On a baitcasting reel, a small carriage travels to and fro in front of the spool. This part stands on it and leads the line. Take the middle between the carriage's two sockets, at their floor, as datum, with y toward the spool and z up.

- Sockets: 3.8 mm apart, 2.4 mm deep, each 1.75 mm across the reel and 1.35 mm along y. The carriage is brass, and the legs are soldered in.
- The guide also keeps the carriage upright. Its tip runs in a track in a fixed 5 mm post, whose axis is at y 10.15, z 18.15. The track is 1.5 mm wide and 3.5 mm deep, and opens down toward the carriage, 49 degrees from vertical.
- The track is 41 mm long and the travel 35 mm.
- Line of 0.35 mm and its knots pass through, at up to 67 N, bent sideways by about 10 degrees: 12 N.
- Wet, sandy line; salt. 20,000 a year.

A single bent wire gives the line a smooth round edge on both sides, with no joint to catch a knot. I use 1.3 mm stainless 304, hard-drawn to a yield strength of at least 800 MPa. It fits the sockets, and it runs in the 1.5 mm track with 0.2 mm of play.

The legs stand 3.8 mm apart, which leaves 2.5 mm for line and knots. They rise straight for 2.6 mm, enough to fill the sockets, and then lean over in one arc of 15 mm radius through 49 degrees. That brings the tip into the track along its own depth. A half-circle of 1.9 mm radius joins the legs and reaches about 3.3 mm into the post, just short of the track's floor. The track keeps the tip from swinging fore and aft, but lets it slide sideways, which is the way the 12 N acts. There the legs are cantilevers from the sockets, joined by the half-circle. At worst the line bears just under the post, about 16 mm from the sockets' mouths: 12 × 16 = 192 N·mm, or roughly 96 N·mm on each leg. With the wire's section modulus of 0.216 mm³, that is about 445 MPa. Soft 304 yields at about 210 MPa and would bend; the hard-drawn wire holds.

The loop is 5.1 mm wide, so the 35 mm travel uses 40.1 mm of the track. Sandy line would cut grooves in bare 304, so the wire is hard-chromed after bending and given a gold flash for colour. The lowest 2.4 mm of each leg is masked and stays bare, since solder does not take on chrome.

CAD program (CadQuery, mm):

```python
"""Line guide."""

from math import cos, radians, sin
import cadquery as cq


def polar(radius, angle):
    return radius * cos(radians(angle)), radius * sin(radians(angle))


WIRE_D = 1.3
WIRE_GAP = 3.8
WIRE_RISE = 2.6
WIRE_R = 15
WIRE_BEND = 49
WIRE_RUN = 4.8

dy, dz = polar(1, 90 - WIRE_BEND)
knee = cq.Vector(0, WIRE_R * (1 - dz), WIRE_RISE + WIRE_R * dy)
top = knee + cq.Vector(0, dy, dz) * WIRE_RUN

path = (
    cq.Workplane("YZ", origin=(WIRE_GAP / 2, 0, 0))
    .vLine(WIRE_RISE)
    .tangentArcPoint((knee.y, knee.z), relative=False)
    .line(dy * WIRE_RUN, dz * WIRE_RUN)
)
leg = cq.Workplane("XY").center(WIRE_GAP / 2, 0).circle(WIRE_D / 2).sweep(path)

bow = (
    cq.Workplane(cq.Plane(origin=top, xDir=(1, 0, 0), normal=(0, dy, dz)))
    .moveTo(WIRE_GAP / 2, 0)
    .circle(WIRE_D / 2)
    .revolve(180, (0, 0, 0), (0, -1, 0))
)

guide = bow.union(leg).union(leg.mirror("YZ"))

result = guide
```
